- Needed: 24,000 a year, eight on each quadcopter.
- It closes a shallow electronics housing on either side of an arm and brings cooling air to what is inside.
- Datum: the arm's axis at the housing's middle; x along the arm, y outward, z up.
- The housing's rim lies at y 29.8. Its outline runs through (±12, ±26), (±17.5, 0) and (±1, ±27) in x and z.
- The rim has pilots for 2 mm screws at x ±9.3, z ±17.3, 5.2 mm deep.
- Inside the left housing, a speed controller carries 30 A for long periods. Its upright fins reach y 29.6 and run from z -22 to 22.
- The rotor blows straight down, in air up to 40 °C.
- One piece must fit both sides of the arm, which swaps the ends of x.
- Dry weather, with vibration up to 270 Hz.

Air comes from above, so the cover catches it high and lets it out low. A scoop widens from 17 to 19.4 mm toward a mouth at z 24.5 that faces the rotor. Its throat opens into the housing at the fins' upper end. Three slots, 2 mm wide and 12 mm long, let the air out between z -20 and -8. The wash therefore runs along the fins rather than across them.

The cover is symmetrical in x, so a single mould serves both sides of the arm. The inner face is flat and clears the fins by 0.2 mm. Outside, a shallow roof grows from 1.5 mm at the edge to 2.4 mm at the crease, which stiffens it.

Glass-filled nylon stands the heat and is moulded with the parting on the inner face. A tongue on the core forms the throat and shuts off at the mouth, so no slide is needed. Four countersunk seats sink the screw heads.

The model, in CadQuery:

```python
"""Pod cover."""

import cadquery as cq

SIDES = (1, -1)
OUTWARD = (0, 1, 0)
DRAFT = 1
POD_WAIST, POD_END_W, POD_CORNER_Z, POD_PEAK_Z = 35, 24, 26, 27
POD_Y1 = 29.8
POD_SCREW_X = 9.3
POD_SCREW_Z = 17.3
POD_SCREWS = [(a * POD_SCREW_X, b * POD_SCREW_Z) for a in SIDES for b in SIDES]
VENT_W = 2
VENT_PITCH = 5
VENT_Z0 = -20
VENT_Z1 = -8
COVER_EDGE_T, COVER_RIDGE_T, COVER_SEAT_Y, COVER_HEAD_D = 1.5, 2.4, 31.4, 3.8
SCOOP_Z0, SCOOP_Z1, SCOOP_Y, SCOOP_W, SCOOP_WALL = 9, 24.5, 34.6, (17, 19.4), 1.2


def across(y):
    """A workplane at y with its axes along -x and z; its normal points outward, to +y."""
    return cq.Workplane(cq.Plane((0, y, 0), (-1, 0, 0), OUTWARD))


def pod_outline(y):
    half = [(POD_END_W / 2, -POD_CORNER_Z), (POD_WAIST / 2, 0), (POD_END_W / 2, POD_CORNER_Z), (1, POD_PEAK_Z), (-1, POD_PEAK_Z)]
    outline = across(y).polyline(half + [(-x, -z) for x, z in half]).close().val()
    corners = [v for v in outline.Vertices() if abs(v.Z) > 1 and abs(v.X) > 2]
    return across(y).newObject([outline.fillet2D(2, corners)]).toPending()


def pod_vents(y, top):
    return (
        across(y)
        .center(0, (VENT_Z0 + top) / 2)
        .rarray(VENT_PITCH, 1, 3, 1)
        .slot2D(top - VENT_Z0, VENT_W, 90)
        .extrude(-COVER_RIDGE_T)
    )


def ruled_loft(rings):
    wires = [cq.Wire.makePolygon([cq.Vector(*p) for p in ring], close=True) for ring in rings]
    return cq.Workplane(obj=cq.Solid.makeLoft(wires, True))


def scoop_throat(past=1):
    """The air way under the scoop: it opens upward, and into the pod."""
    z0, mouth = SCOOP_Z0 + 3, SCOOP_Z1 - 0.3

    def roof(z):
        return POD_Y1 + COVER_RIDGE_T - 0.5 - SCOOP_WALL + (z - SCOOP_Z0) * (SCOOP_Y - POD_Y1 - COVER_RIDGE_T + 0.5) / (SCOOP_Z1 - SCOOP_Z0)

    def ring(z, w, lean):
        return [(-w - 0.1, POD_Y1 - 0.5, z + lean), (w + 0.1, POD_Y1 - 0.5, z + lean), (w, roof(z), z), (-w, roof(z), z)]

    return ruled_loft([ring(z0, 4.6, -0.2), ring(mouth + past - 0.4, SCOOP_W[1] / 2 - 2, 0.4)])


ridge = POD_Y1 + COVER_RIDGE_T
cover = pod_outline(POD_Y1).extrude(COVER_RIDGE_T + 1, taper=DRAFT)

# a shallow roof, creased down the middle
roof = (
    cq.Workplane("XY")
    .polyline([
        (-POD_WAIST, POD_Y1 - 1),
        (POD_WAIST, POD_Y1 - 1),
        (POD_WAIST / 2, POD_Y1 + COVER_EDGE_T),
        (0, ridge),
        (-POD_WAIST / 2, POD_Y1 + COVER_EDGE_T),
    ])
    .close()
    .extrude(2 * POD_PEAK_Z, both=True)
)
cover = cover.intersect(roof)

rings = [
    [(-w / 2 - 0.2, POD_Y1 + 0.5, z), (w / 2 + 0.2, POD_Y1 + 0.5, z), (w / 2, y - 0.4, z), (0, y, z), (-w / 2, y - 0.4, z)]
    for w, y, z in ((SCOOP_W[0], ridge - 0.1, SCOOP_Z0), (SCOOP_W[1], SCOOP_Y + 0.3, SCOOP_Z1))
]
cover = cover.union(ruled_loft(rings)).cut(scoop_throat()).cut(pod_vents(ridge, VENT_Z1))

for x, z in POD_SCREWS:
    head = cq.Solid.makeCone(
        COVER_HEAD_D / 2 + 0.1, COVER_HEAD_D / 2 + 0.2, 5, cq.Vector(x, COVER_SEAT_Y, z), cq.Vector(*OUTWARD)
    )
    cover = cover.cut(cq.Workplane(obj=head))

cover = (
    cover.copyWorkplane(across(COVER_SEAT_Y))
    .pushPoints(POD_SCREWS)
    .cskHole(2 * 1.1, COVER_HEAD_D, 90, depth=COVER_RIDGE_T)
)

result = cover
```
